You have the wheel on a servo's output shaft, 10,000 a year. It passes 4.3 N m at worst.

From z = 0 the aluminium shaft has a round seat of 11.54 mm up to z = 2.5, then 11 mm with two flats 9.44 mm apart up to z = 5.5. The wheel goes on from above. The driving pinion, 11 teeth, module 0.8, 20 degrees, shifted out by 0.35 modules, lies 16.8 mm away; its teeth run from z = -0.05 to 6.9.

The wheel also carries a hardened pin, 3.02 mm, at radius 9 on the line square to the flats, with its top at z = 10. At mid travel the pin points away from the pinion. It hits fixed stops 100 degrees either way with 478 N. The housing leaves a circle of 26.4 mm. Greased.

The centre distance leaves 31 teeth, shifted in by 0.35 modules, with tips at 25.84 mm: just under 0.3 mm clear all round. The force is 4.3 / 0.0124 = 347 N, about 240 MPa at the root on a 5.5 mm face, so the steel is case-hardened 16MnCr5.

Two jobs are split in the bore. The lower 2.5 mm is ground to 11.5 mm and pressed on the seat by 0.04 mm, which centres the wheel. Above it, flats 9.5 mm apart drive the shaft and fix the pin's angle. The step between them rests on the shaft's seat and sets the height.

The pin's hole is ground to 3.0 mm right through, so the pin is held over 4.9 mm between the chamfers. It lies behind a tooth, where the rim is thickest. Stop-off paint keeps the rim there soft, because a brittle case could crack under the press fit. With 100 degrees of travel each way those teeth never meet the pinion.

The part in CadQuery (millimetres):

```python
"""Output wheel."""

import math
import cadquery as cq

MODULE, COUNT, BACKLASH = 0.8, 31, 0.035
PRESSURE_ANGLE, SHIFT = 20, -0.35  # wheels are shifted in
EDGE = 0.3
WHEEL_SEAT_D = 11.5
WHEEL_SEAT_L = 2.5
DRIVE_HOLE = 11.3
DRIVE_FLATS = 9.5
OUTPUT_FACE = 5.5
STOP_PIN_D = 3
STOP_PIN_R = 9

pitch = MODULE * COUNT / 2
base = pitch * math.cos(math.radians(PRESSURE_ANGLE))
tip = pitch + MODULE * (1 + SHIFT)
root = pitch + MODULE * (SHIFT - 1.25)
foot = root + MODULE / 4
step = 2 * math.pi / COUNT


def polar(radius, angle):
    return radius * math.cos(angle), radius * math.sin(angle)


def tan(degrees):
    return math.tan(math.radians(degrees))


def involute(a):
    return math.tan(a) - a


def half(radius):
    """Half the angle of a tooth at that radius."""
    thickness = MODULE * (math.pi / 2 + 2 * SHIFT * tan(PRESSURE_ANGLE)) - BACKLASH
    return thickness / (2 * pitch) + involute(math.radians(PRESSURE_ANGLE)) - involute(math.acos(min(base / radius, 1)))


def flank(radius, side, k):
    return polar(radius, k * step + side * half(radius))


def turned(points):
    """A half section in the XZ plane, revolved about the Z axis."""
    return cq.Workplane("XZ").polyline(points).close().revolve(360, (0, 0, 0), (0, 1, 0))


# Involute teeth; the first tooth points along +x
middle = (base + tip) / 2
outline = cq.Workplane("XY").moveTo(*flank(foot, -1, 0))
for k in range(COUNT):
    outline = (
        outline.lineTo(*flank(base, -1, k))
        .threePointArc(flank(middle, -1, k), flank(tip, -1, k))
        .threePointArc(polar(tip, k * step), flank(tip, 1, k))
        .threePointArc(flank(middle, 1, k), flank(base, 1, k))
        .lineTo(*flank(foot, 1, k))
        .threePointArc(polar(root, (k + 0.5) * step), flank(foot, -1, (k + 1) % COUNT))
    )
wheel = outline.close().extrude(OUTPUT_FACE)

# Chamfers on the ends of the teeth
for z, way in ((0, -1), (OUTPUT_FACE, 1)):
    wheel = wheel.cut(turned([(tip - EDGE, z), (tip + 1, z), (tip + 1, z - way * (EDGE + 1))]))

# Drive hole with two flats
drive = (
    cq.Workplane("XY")
    .circle(DRIVE_HOLE / 2)
    .extrude(OUTPUT_FACE)
    .intersect(cq.Workplane("XY").rect(DRIVE_FLATS, WHEEL_SEAT_D).extrude(OUTPUT_FACE))
)
wheel = wheel.cut(drive)

# Round seat with its lead-in
r = WHEEL_SEAT_D / 2
wheel = wheel.cut(turned([(0, 0), (r + EDGE, 0), (r, EDGE), (r, WHEEL_SEAT_L), (0, WHEEL_SEAT_L)]))

# Stop pin hole with its lead-in
result = wheel.copyWorkplane(cq.Workplane("XY", origin=(STOP_PIN_R, 0, OUTPUT_FACE))).cskHole(
    STOP_PIN_D, STOP_PIN_D + 2 * EDGE, 90
)
```
